Design the pipe that empties an autoclave's chamber, about 3 L of water, into a ball valve at the front. It runs by gravity, so nothing on the way may rise again.

The datum is the pipe's upper end, in a fitting under the chamber's centre that points straight down. The valve's end is 163 mm lower, 115 mm to the left and 211 mm forward, and the pipe enters it moving straight forward. Both are compression fittings for 12 mm tube and hold 10 mm of it. A strainer above keeps back pieces over 2.5 mm.

With the valve shut, the pipe stands under the chamber's pressure: 0.255 MPa at up to 134 °C, and 0.38 MPa in the water test. The chamber hangs from its rim, 475 mm above its underside. Heated by 115 K it grows 475 × 0.000016 × 115 = 0.9 mm and pushes the pipe's upper end down, while the valve stays put. We make 400 machines a year with one such pipe.

I bend the pipe from one piece of stainless steel 304 tube, 12 × 1.5 mm. It stands hot water and steam, and has no joint between its two fittings. The 9 mm bore easily passes the 2.5 mm crumbs that get through the strainer.

The pipe drops straight to the valve's height, turns 90° and runs level to the front left. A second bend of about 48° points it at the valve. Cold, it never climbs, so no pocket forms. At 134 °C the foot of the drop sinks 1.2 mm below the valve's height, as worked out below, and the run holds back up to 5 mm² × 262 mm = 1.3 mL. It is level again once the chamber has cooled, so the chamber should be emptied cold.

The level run also takes up the chamber's growth. It spans 240 mm between drop and valve. The hot drop adds 0.3 mm of its own. Even with both ends held rigidly, 1.2 mm bends the run to 3 × 193,000 × 12 × 1.2 / 240² = 145 MPa, below the yield of about 200 MPa cold and just below the 150 MPa or so that remain at 134 °C.

Both bends have a 36 mm radius, three times the diameter, so the tube stays round and one die serves. Over 90 mm is straight at each end, far more than the fittings grip.

The part in OpenSCAD (millimetres):

```openscad
// Drain pipe, placed as in the machine: z is up from the floor, the front is toward -Y and left is -X.
// The brief's datum, the pipe's upper end, is at (0, 25, 363).

$fn = 192;

DECK_T = 1.5;
DECK_Z = 880;
BAY_Y = -200;
VY = 25;
SHELL_H = 391;
RIM_T = 22;
BREAK_T = 2;
RIM_Z = DECK_Z - DECK_T - BREAK_T - RIM_T;
DISH_H = 72;
DISH_Z = RIM_Z - SHELL_H - DISH_H;
SUMP_T = 12;
SUMP_Z = DISH_Z - SUMP_T;
DRAIN_SEAL = [21.5, 24.1, 28.6, 2.5];
DRAIN_X = -115;
DRAIN_Z = 200;

PIPE_D = 12;
PIPE_WALL = 1.5;
BEND_R = 36;
INSET = 14;  // from each fitting's mounting face to the pipe's end
TOP_Z = SUMP_Z - DRAIN_SEAL[3] - INSET;
END_Y = BAY_Y + INSET;
TURN_Y = -80;

heading = atan2(TURN_Y - VY, DRAIN_X);
run = norm([DRAIN_X, TURN_Y - VY]);
turn = -90 - heading;
setback = BEND_R * tan(turn / 2);
eps = 0.01;

module bend(d, angle) {
    rotate_extrude(angle = angle)
        translate([BEND_R, 0])
            circle(d = d);
}

// A solid rod along the pipe's path, longer by over at both ends
module rod(d, over = 0) {
    translate([0, VY, DRAIN_Z])
        rotate(heading) {
            // Down from the sump
            translate([0, 0, BEND_R - eps])
                cylinder(d = d, h = TOP_Z - DRAIN_Z - BEND_R + eps + over);
            translate([BEND_R, 0, BEND_R])
                rotate([90, 0, 0])
                    rotate(180)
                        bend(d, 90);

            // Across to the drain
            translate([BEND_R - eps, 0, 0])
                rotate([0, 90, 0])
                    cylinder(d = d, h = run - BEND_R - setback + 2 * eps);
            translate([run - setback, BEND_R, 0])
                rotate(-90)
                    bend(d, turn);
        }

    // Forward into the valve's fitting
    translate([DRAIN_X, END_Y - over, DRAIN_Z])
        rotate([-90, 0, 0])
            cylinder(d = d, h = TURN_Y - setback - END_Y + eps + over);
}

difference() {
    rod(PIPE_D);
    rod(PIPE_D - 2 * PIPE_WALL, over = 1);
}
```
